Between a stator tooth's end face and the coil wound over it, an insulating cap must guide the wire and keep the end turns in place. The tooth is 5.6 mm wide from 22.8 to 34 mm from the motor's axis, with a 9 mm wide tip inside that, and a 1.2 mm hole in the end face at 35.3 mm. The coil has 60 turns of 0.66 mm wire, which pile up 3.3 mm over the cap; a circuit board lies 5.5 mm above the steel. Nothing may reach inside the 43.2 mm stator bore or touch the 73 mm housing bore. Windings may reach 130 °C, and 480,000 caps are needed a year.

The cap is small, insulating and needed in hundreds of thousands, so it is injection moulded. PBT-GF30 V0 stays stiff under hot wire and resists flame.

A saddle 2 mm high covers the tooth, its long edges rounded 0.8 mm so that the enamel is not bent over a corner. With 3.3 mm of wire on it the coil reaches 5.3 mm. Cheeks 5.5 mm high stand at both ends: they contain the turns and carry the board. The inner cheek is 9 mm wide, like the tooth tip, and starts 0.1 mm outside the stator bore. The outer one is 15.2 mm wide, since the coil spreads there. All corners stay at least 0.2 mm inside the housing bore.

A 1.1 mm peg, 1.5 long, drops into the steel's hole and places the cap. With 0.1 mm of play, one round peg neither grips nor stops the cap from turning, so the winding fixture must hold the cap until the coil ties it down. The flat underside is the parting face, so the mould needs no slides.

CAD program (FreeCAD, mm):

```python
"""Tooth cap."""

import math

import FreeCAD as App
import Part
from FreeCAD import Vector

DRAFT = 1
TOOTH_W = 5.6
TIP_W = 9
SLOT_IN = 22.8
SLOT_OUT = 34
PEG_R, PEG_D = 35.3, 1.2
SADDLE_H = 2
CAP_H = 5.5


def oblong(x0, x1, y0, y1, z=0):
    corners = [Vector(x, y, z) for x, y in ((x0, y0), (x1, y0), (x1, y1), (x0, y1))]
    return Part.makePolygon(corners + corners[:1])


def drafted(x0, x1, y0, y1, height):
    """An upright block whose four sides lean inwards by DRAFT."""
    d = height * math.tan(math.radians(DRAFT))
    bottom = oblong(x0, x1, y0, y1)
    top = oblong(x0 + d, x1 - d, y0 + d, y1 - d, height)
    return Part.makeLoft([bottom, top], True, True)


saddle = Part.makeBox(SLOT_OUT - SLOT_IN + 1, TOOTH_W, SADDLE_H, Vector(SLOT_IN - 0.5, -TOOTH_W / 2, 0))
top_edges = [e for e in saddle.Edges if e.BoundBox.XLength > 1 and abs(e.CenterOfMass.z - SADDLE_H) < 1e-4]
saddle = saddle.makeFillet(0.8, top_edges)

inner_cheek = drafted(SLOT_IN - 1.1, SLOT_IN, -TIP_W / 2, TIP_W / 2, CAP_H)  # cheeks keep the end turns
outer_cheek = drafted(SLOT_OUT, SLOT_OUT + 1.4, -7.6, 7.6, CAP_H)
lug = Part.makeBox(PEG_R + 0.9 - (SLOT_OUT + 0.5), 4, SADDLE_H, Vector(SLOT_OUT + 0.5, -2, 0))

peg_radius = PEG_D / 2 - 0.05
peg = Part.makeCone(
    peg_radius,
    peg_radius - 1.5 * math.tan(math.radians(DRAFT)),
    1.5,
    Vector(PEG_R, 0, 0),
    Vector(0, 0, -1),
)

result = saddle.multiFuse([inner_cheek, outer_cheek, lug, peg]).removeSplitter()
Part.show(result)
```
